Hoses and leads that are added on site need something to be tied to inside a machine's cabinet. An upright post of flat bar, 70 mm wide and 20 mm thick, stands on the deck for this. The part is a horizontal rail on its broad face, to one side only, with at least 330 mm free beyond the post's edge. Two are mounted, with their middles 120 mm apart in height, so 40 are needed a year. Allow for 50 N at the free end, downwards or sideways. Ethanol vapour is present.

A flat bar on edge is easy to tie to and stiff against weight. I take aluminium, 8 x 40 mm and 440 mm long, cut by laser with 3 mm corners. It covers the post's full 70 mm and leaves 370 mm free.

With 50 N hanging at the end, the moment at the post's edge is 18.5 N m, which gives 9 MPa. Pulled sideways, the bar bends over its 8 mm: 54 MPa at the outer screw hole and about 8 mm of movement, which does no harm to a rail for hoses.

Two 6.6 mm holes, 44 mm apart, take M6 screws into the post. Side by side along the rail, they stop it from sagging round a single screw. The rest of the bar is left plain, so a tie can go anywhere along it.

The part in CadQuery (millimetres):

```python
"""Stand bar."""

import cadquery as cq

METRIC = {
    3: (0.5, 3.4, 2.5, 5.5, 5.7, 5.5, 2, 2.4),
    4: (0.7, 4.5, 3, 7, 7.6, 7, 2.8, 3.2),
    5: (0.8, 5.5, 4, 8.5, 9.5, 8, 3.5, 4.7),
    6: (1, 6.6, 5, 10, 10.5, 10, 4, 5.2),
    8: (1.25, 9, 6, 13, 14, 13, 5.3, 6.8),
    10: (1.5, 11, 8, 16, 17.5, 16, 6.4, 8.4),
    12: (1.75, 13.5, 10, 18, 21, 18, 7.5, 10.8),
    16: (2, 17.5, 14, 24, 28, 24, 10, 14.8),
}
CLEAR = {d: row[1] for d, row in METRIC.items()}
STAND = (20, 70)
STAND_SCREWS = 44
STAND_BAR = (8, 40, 440)

thick, high, length = STAND_BAR
bar = (
    cq.Workplane("XY")
    .center((STAND[1] - length) / 2, 0)
    .rect(length, high)
    .extrude(thick)
    .edges("|Z")
    .fillet(3)
    .faces(">Z")
    .workplane(origin=(0, 0, thick))
    .polarArray(STAND_SCREWS / 2, 0, 360, 2)
    .hole(CLEAR[6])
)

result = bar
```
